Wanted: the seal between the door and the frame of an outdoor charging post, to IP54 from -30 to +50 °C.

The frame ends in a steel lip, 1.5 mm wide, that runs round a four-sided window. When the door is shut, the lip's edge stands 5.2 mm from the door's flat inner face. Heights are up the front face from the doorway's lower edge. The window reaches from 46 to 717 mm; it is 177.2 mm wide at the bottom and 225.5 mm at the top, and the lip lies just outside it.

On the door, a steel tab below the window reaches up to 36 mm. At the sides and top, the door's flat face ends 14 mm outside the window. The door can shift sideways by 1 mm on its foot.

One key-operated cam at the top centre pulls the door shut, so the closing force must stay low. The seal should remain on the door when that is lifted out. We need 2,000 a year.

A joint in a seal is where it leaks first, so this is one endless ring, die-cut from a sheet of closed-cell EPDM foam. Closed cells do not soak up the water that runs past, and EPDM stands weather and frost. An adhesive back holds it on the door.

The foam is 8 mm thick. The lip presses it to 5.2 mm, a squeeze of 35%, which leaves some in hand where door or frame is not quite flat.

The ring is 10 mm wide and centred on the lip, with 4.25 mm of foam on either side of it. The door's 1 mm of sideways play therefore cannot bring the lip off the foam. Its lower edge clears the tab by 4 mm.

The foam is soft, about 30 kPa at this squeeze. Under the lip itself that makes 0.03 x 1.5 x 1,750 = 79 N round the whole door. The lip also drags down the foam beside it, and if all 10 mm pressed back as hard, it would be 0.03 x 10 x 1,750 = 525 N. The door's foot bears nearly half of this and the cam the other 54%, from 43 to 284 N. The low end is easy, but the high end is a stiff turn for a key. The closing force must therefore be measured on a first door, and if the key turns hard, the foam must be softer. The corners have 5 mm radii.

The model, in OpenSCAD:

```openscad
// Door gasket. An endless ring on the door's inner face, centred on the frame's lip.

$fn = 96;

HEIGHT = 1275;
FOOT_W = 240;
FOOT_D = 200;
TOP_W = 332;
TOP_D = 270;
SHEET = 1.5;  // thickness of the frame's sheet steel, and so the width of its lip
FLARE = atan((TOP_W - FOOT_W) / 2 / HEIGHT);
LEAN = atan((TOP_D - FOOT_D) / HEIGHT);
TAPER = atan(tan(FLARE) * cos(LEAN));  // of the front face's edges, in that face
SILL = 262.5;
DOORWAY_H = 737;
STILE = 22.5;  // from the body's edge to the doorway
DOORWAY_R = 5;
FRAME_LAND = 20;  // from the doorway's edge to the frame's window
SILL_LAND = 46;
DOOR_GASKET_T = 8;
DOOR_GASKET_W = 10;

// Half the front face's width, so far up that face.
function front_half(up) = FOOT_W / 2 + up * tan(TAPER);

function doorway_corners(inset, raised = 0) =
    let (
        low = inset + raised,
        high = DOORWAY_H - inset,
        side = STILE + inset / cos(TAPER),
        low_x = front_half(SILL + low) - side,
        high_x = front_half(SILL + high) - side
    )
    [[-low_x, low], [low_x, low], [high_x, high], [-high_x, high]];

function window_corners(inset) =
    doorway_corners(FRAME_LAND + inset, SILL_LAND - FRAME_LAND);

module outline(corners, radius) {
    offset(r = radius)
        offset(delta = -radius)
            polygon(corners);
}

module gasket() {
    linear_extrude(height = DOOR_GASKET_T)
        difference() {
            outline(window_corners(-(DOOR_GASKET_W + SHEET) / 2), DOORWAY_R);
            outline(window_corners((DOOR_GASKET_W - SHEET) / 2), DOORWAY_R);
        }
}

gasket();
```
